A palm-sized quadcopter with four swinging arms needs a lid; 200,000 a year, for rooms and gardens. Measure from the ground under the body's centre, front −y, in mm.

- Lower shell: rim at z 13.3, 35.2 square, walls 0.9; left and right narrow from y ±9.7 to x ±16.1.
- Arms: vertical axes x, y ±18.5; flange top z 13.15; hub radius 4.65 at z 9.6, drafted to 4.56 at z 14.9, then a bush, bore radius 1.8, to z 16.4. Pins end at z 15.2; 1.4 screws rise through them to z 18.1.
- Lower shell's forks, to z 16.1, pass leads toward the centre.
- Lens: radius 2.2, front, centred on the rim.
- Charging socket: −x side, 4.25 wide, up to z 15.2.
- Antenna: up to z 18.6, from (8, −4) to (−9, 10.6).
- Blades turn above z 20.8, within 23.25 of (±30.9, ±30.9).
- A knock lifts the lid with 21 N, 5.6 from an axis.

The lid has to clear the antenna, stay under the blades and hold four hubs down. Injection-moulded ABS, 0.9 mm thick, does this in one piece. The faceted roof peaks at z 22.6 in the middle, away from the blades, and the corners stop at 19.9.

Each corner is a boss of 5.6 mm radius. Its edge keeps the arm down, and its bore steadies the hub with about 0.15 mm a side. A post of 1.5 mm radius reaches down inside the bush and lands on the pin. The screw enters it by 18.1 − 15.2 = 2.9 mm and pulls only 5.6 mm from the 21 N load, where clips at the rim would be levered open.

Four tabs, 1.2 mm deep, locate the lid inside the front and rear walls. A brow covers the lens and a cowl the charging socket. Both openings run out at the rim, so the mould opens straight.

The part in CadQuery (millimetres):

```python
"""Upper shell."""

import math
import cadquery as cq

PIVOT = 18.5  # x and y of the fold axes
DRAFT = 1
WALL = 0.9  # shells
PLAY = 0.1  # a side, between mouldings
LEAD_IN = 0.3
CORNER_R = 0.4  # inside corners
HALF = 17.6  # half the side of the body
WAIST = 16.1  # left and right are drawn in to a V
WAIST_END = 9.7  # where that V begins
SEAM = 13.3  # height at which the shells meet
APEX = 22.6  # height of the lid
CROWN_RISE, CROWN_FALL = 0.11, 0.34  # slopes of the crown, across and along a valley
CHEVRON_TIP, CHEVRON_END = (0, 10), (7.8, 13.5)
RIDGE_END = (12, 12)
SHOULDER, SHOULDER_Z = (11.8, 17.7), 16.5
EAVE_Z = 14.3  # the lid's edge at the middle of a side
BAND_FRONT, BAND_SIDE, BAND_REAR = 12.6, 14.1, 12.4  # tip of the outer V on each side
REAR_LEDGE = 16.5
BROW_HALF, BROW_FRONT, BROW_Z = 4.3, 15.9, 16.7  # brow over the lens
COWL_HALF, COWL_FRONT, COWL_Z = 3.1, 14.7, 16.3  # cowl over the charging socket
COWL_FLARE = 30
TAB_X, TAB_W, TAB_DROP = 7.5, 3, 1.2  # tabs that locate the lid in the lower shell
BOSS_R = 5.6
BOSS_TOP = 19.6
RIM_W, RIM_H = 0.9, 0.3
PIN_TOP = 15.2
CAP_T = 1.2  # the boss's top
PILOT_D = 1.1
POST_R = 1.5
BOARD_Z, BOARD_T = 11, 0.8
BOARD_TOP = BOARD_Z + BOARD_T
CHARGE_MOUTH, CHARGE_ROOM = 16.6, 0.25
CHARGE_W = 4.25
CHARGE_H = 3.4
CHARGE_PIN_BACK = 4.45
CHARGE_X = CHARGE_PIN_BACK - CHARGE_MOUTH
LENS_R = 2.2
QUADRANTS = [(1, 1), (-1, 1), (-1, -1), (1, -1)]


def lean(height):
    return height * math.tan(math.radians(DRAFT))


def corners(part):
    """A part made about the z axis, set on each of the four fold axes."""
    return (
        cq.Workplane("XY")
        .pushPoints([(sx * PIVOT, sy * PIVOT) for sx, sy in QUADRANTS])
        .eachpoint(lambda loc: part.val().moved(loc))
    )


def turned(profile):
    """A profile of (radius, z) revolved about z."""
    return cq.Workplane("XZ").polyline(profile).close().revolve(360, (0, 0, 0), (0, 1, 0))


def post(radius, z0, z1):
    """A round post with its radius at z0; drafted narrower toward z1."""
    return turned([(0, z0), (radius, z0), (radius - lean(abs(z1 - z0)), z1), (0, z1)])


def flat(points):
    """The flat face within a ring of points."""
    return cq.Face.makeFromWires(cq.Wire.makePolygon([cq.Vector(*p) for p in points], close=True))


def faceted(faces):
    """The solid enclosed by flat faces."""
    return cq.Workplane(obj=cq.Solid.makeSolid(cq.Shell.makeShell(faces)))


def prism(outline0, outline1, z0, z1):
    """A solid with flat sides from an outline at z0 to its inset at z1."""
    ring0 = [(x, y, z0) for x, y in outline0]
    ring1 = [(x, y, z1) for x, y in outline1]
    faces = [flat(ring0), flat(ring1)]
    for i in range(len(ring0)):
        faces.append(flat([ring0[i - 1], ring0[i], ring1[i], ring1[i - 1]]))
    return faceted(faces)


def block(x0, x1, y0, y1, z0, z1, taper=DRAFT):
    """A box with its size at z0, drafted narrower toward z1."""
    (left, right), (front, rear) = sorted((x0, x1)), sorted((y0, y1))

    def outline(inset):
        return [
            (left + inset, front + inset),
            (right - inset, front + inset),
            (right - inset, rear - inset),
            (left + inset, rear - inset),
        ]

    return prism(outline(0), outline(abs(z1 - z0) * math.tan(math.radians(taper))), z0, z1)


def hull(z0, z1, inset):
    """The body's waisted square, drafted, with its inset at the seam."""
    slope = math.atan2(HALF - WAIST, WAIST_END)

    def outline(z):
        less = inset + lean(z - SEAM)
        half = HALF - less
        waist = WAIST - less / math.cos(slope)
        waist_end = WAIST_END + less * math.tan(slope / 2)
        side = [(half, -half), (half, -waist_end), (waist, 0), (half, waist_end), (half, half)]
        return side + [(-x, -y) for x, y in side]

    return prism(outline(z0), outline(z1), z0, z1)


def on_facet(a, b, c, x, y):
    """The point over x, y on the plane through a, b and c."""
    normal = (cq.Vector(*b) - cq.Vector(*a)).cross(cq.Vector(*c) - cq.Vector(*a))
    return x, y, a[2] - (normal.x * (x - a[0]) + normal.y * (y - a[1])) / normal.z


def roof(inside=False):
    """The faceted lid as a solid, or the room one wall under it."""
    edge, base = SHOULDER[1], SEAM - 2
    apex, tip, end, ridge = [
        (x, y, APEX + CROWN_RISE * x - CROWN_FALL * y)
        for x, y in ((0, 0), CHEVRON_TIP, CHEVRON_END, RIDGE_END)
    ]
    shoulder = (*SHOULDER, SHOULDER_Z)
    corner = on_facet(end, ridge, shoulder, edge, edge)

    def band(x, y):
        return on_facet(tip, end, shoulder, x, y)

    heel = band(WAIST_END, edge)
    across, drop = (1 - (WALL - PLAY) / HALF, WALL) if inside else (1, 0)
    faces = []
    for turn, band_tip, half in (
        (0, BAND_REAR, HALF),
        (90, BAND_SIDE, WAIST),
        (180, BAND_FRONT, HALF),
        (270, BAND_SIDE, WAIST),
    ):
        notch, eave = band(0, band_tip), (0, half + edge - HALF, EAVE_Z)
        facets = [[apex, tip, end, ridge], [ridge, end, shoulder, corner]]
        if band_tip == BAND_REAR:
            knee = band(WAIST_END * (REAR_LEDGE - band_tip) / (edge - band_tip), REAR_LEDGE)
            ledge = (0, *knee[1:])
            facets += [
                [tip, notch, knee, heel, shoulder, end],
                [notch, ledge, knee],
                [ledge, eave, knee],
                [knee, eave, heel],
            ]
        else:
            facets += [[tip, notch, heel, shoulder, end], [notch, eave, heel]]
        eave_foot, heel_foot, corner_foot = [(x, y, base) for x, y, _ in (eave, heel, corner)]
        facets += [
            [eave, eave_foot, heel_foot, heel],
            [heel, heel_foot, corner_foot, corner, shoulder],
            [(0, 0, base), corner_foot, heel_foot, eave_foot],
        ]
        for hand in (1, -1):
            for facet in facets:
                face = flat([(hand * x * across, y * across, z - drop) for x, y, z in facet])
                faces.append(face.rotate(cq.Vector(0, 0, 0), cq.Vector(0, 0, 1), turn))
    return faceted(faces).clean()


def lid_form(inside=False):
    """Roof, bosses, brow and cowl: the lid's outside, or the room in it."""
    less, bottom = (WALL, SEAM - 1) if inside else (0, SEAM)
    if inside:
        boss = post(BOSS_R - WALL + PLAY / 2, bottom, BOSS_TOP - CAP_T).faces(">Z").edges().fillet(CORNER_R)
    else:
        boss = post(BOSS_R, bottom, BOSS_TOP)
    form = (
        roof(inside)
        .intersect(hull(bottom, APEX + 1, less))
        .union(corners(boss))
        .union(block(less - BROW_HALF, BROW_HALF - less, less - BROW_FRONT, -CHEVRON_TIP[1], bottom, BROW_Z - less))
    )
    if not inside:
        flare = (COWL_Z - EAVE_Z) * math.tan(math.radians(COWL_FLARE))
        cowl = (
            cq.Workplane("YZ", origin=(-COWL_FRONT, 0, 0))
            .polyline([
                (-COWL_HALF - flare, EAVE_Z),
                (COWL_HALF + flare, EAVE_Z),
                (COWL_HALF, COWL_Z),
                (-COWL_HALF, COWL_Z),
            ])
            .close()
            .extrude(COWL_FRONT - CHEVRON_TIP[1])
        )
        form = form.union(cowl)
    return form


def boss_lead_in():
    bore_r = BOSS_R - WALL
    return turned([
        (0, SEAM),
        (bore_r + LEAD_IN, SEAM),
        (bore_r - PLAY, SEAM + LEAD_IN + PLAY),
        (0, SEAM + LEAD_IN + PLAY),
    ])


def lens_way():
    return (
        cq.Workplane("XZ", origin=(0, 2 * WALL - BROW_FRONT, 0))
        .center(0, SEAM)
        .circle(LENS_R + PLAY)
        .extrude(2 * LENS_R)
    )


def socket_way():
    return block(
        -HALF - 1,
        CHARGE_X + 1,
        -CHARGE_W / 2 - CHARGE_ROOM,
        CHARGE_W / 2 + CHARGE_ROOM,
        BOARD_TOP - CHARGE_ROOM,
        BOARD_TOP + CHARGE_H + CHARGE_ROOM,
        taper=0,
    )


def screw_post(end, root):
    """A post for a tapping screw, cored to its flared root, with a lead-in inside and out."""
    pilot, step, root_r = PILOT_D / 2, math.copysign(LEAD_IN, root - end), POST_R + lean(abs(root - end))
    return turned([
        (pilot + LEAD_IN / 2, end),
        (POST_R - PLAY, end),
        (POST_R, end + step),
        (root_r, root - 2 * step),
        (root_r + 2 * LEAD_IN, root),
        (pilot, root),
        (pilot, end + step),
    ])


def make_upper_shell():
    room = lid_form(inside=True)
    tabs = []
    inner = HALF - WALL - PLAY
    for sx, sy in QUADRANTS:
        # a tab on the front or rear wall, which reaches into the lower shell
        x = sx * TAB_X
        room = room.cut(
            block(x - TAB_W / 2, x + TAB_W / 2, sy * (inner - WALL), sy * (HALF - WALL / 2), SEAM, APEX, -DRAFT)
        )
        tabs.append(
            block(x - TAB_W / 2, x + TAB_W / 2, sy * (inner - WALL), sy * inner, SEAM, SEAM - TAB_DROP, 10)
        )

    shell = lid_form().cut(room)
    for tab in tabs:
        shell = shell.union(tab)

    top_r = BOSS_R - lean(BOSS_TOP - SEAM)
    rim = turned([
        (top_r - RIM_W, BOSS_TOP),
        (top_r, BOSS_TOP),
        (top_r - RIM_H / 2, BOSS_TOP + RIM_H),
        (top_r - RIM_W + RIM_H / 2, BOSS_TOP + RIM_H),
    ])
    return (
        shell.union(corners(rim))
        .cut(corners(boss_lead_in()))
        .union(corners(screw_post(PIN_TOP, BOSS_TOP - CAP_T)))
        .cut(corners(post(PILOT_D / 2, BOSS_TOP - CAP_T, BOSS_TOP - WALL)))
        .cut(lens_way())
        .cut(socket_way())
    )


result = make_upper_shell()
```
